At the top of a camera mast, a tube of 14 mm outside and 10 mm inside diameter needs an end that takes a ball head with a 1/4-20 thread, 9 mm deep, in a base 24 mm across, of which the middle 20 mm are flat. The head and camera weigh 0.11 kg, are screwed on and off by hand, and may be knocked with 20 N as high as the camera's top, 62 mm above the head's base; the station is used indoors, and 100 are made a year.

The thread is used often and is thin, so I turn the stud from stainless steel 303, which wears better than aluminium and needs no coating.

The lower end is a 9.8 mm spigot, 15 mm long, bonded into the tube. A collar of 14 mm, 4 mm high, rests on the tube's end and is flush with its outside. Above it a 10 mm neck lifts the ball head 20 mm clear of the tube and gives its base a flat shoulder.

The threaded end is 8 mm long, 1 mm short of the head's hole, so the head seats on the shoulder before the thread bottoms. A relief of 4.6 mm diameter and 2 mm height lets the threading tool run out there. It is the weakest section: 20 N × 62 mm on 9.6 mm³ is 130 MPa, below the steel's yield of about 200 MPa even without the shoulder's help.

CAD program (CadQuery, mm):

```python
"""Mast stud."""

import cadquery as cq

LEAD = 0.5
MAST_UPPER = (14, 2, 420, 762)
TRIPOD, STUD_RELIEF = 6.35, 4.6
STUD_H = 20

shank = (
    cq.Workplane("XY", origin=(0, 0, -15))
    .circle((MAST_UPPER[0] - 2 * MAST_UPPER[1] - 0.2) / 2)
    .extrude(15)
    .faces("<Z")
    .edges()
    .chamfer(LEAD)
)
collar = cq.Workplane("XY").circle(MAST_UPPER[0] / 2).extrude(4).edges("%CIRCLE").chamfer(LEAD)
neck = (
    cq.Workplane("XY", origin=(0, 0, 4))
    .circle(10 / 2)
    .extrude(STUD_H - 4)
    .faces(">Z")
    .edges()
    .chamfer(LEAD)
)

# Ends in the 1/4-20 UNC tripod thread, ISO 1222.
thread = (
    cq.Workplane("XY", origin=(0, 0, STUD_H))
    .circle(TRIPOD / 2)
    .extrude(8)
    .faces(">Z")
    .edges()
    .chamfer(LEAD)
)
relief = (
    cq.Workplane("XY", origin=(0, 0, STUD_H))
    .circle((TRIPOD + 1) / 2)
    .circle(STUD_RELIEF / 2)
    .extrude(2)
)

stud = shank.union(collar).union(neck).union(thread.cut(relief))

result = stud
```
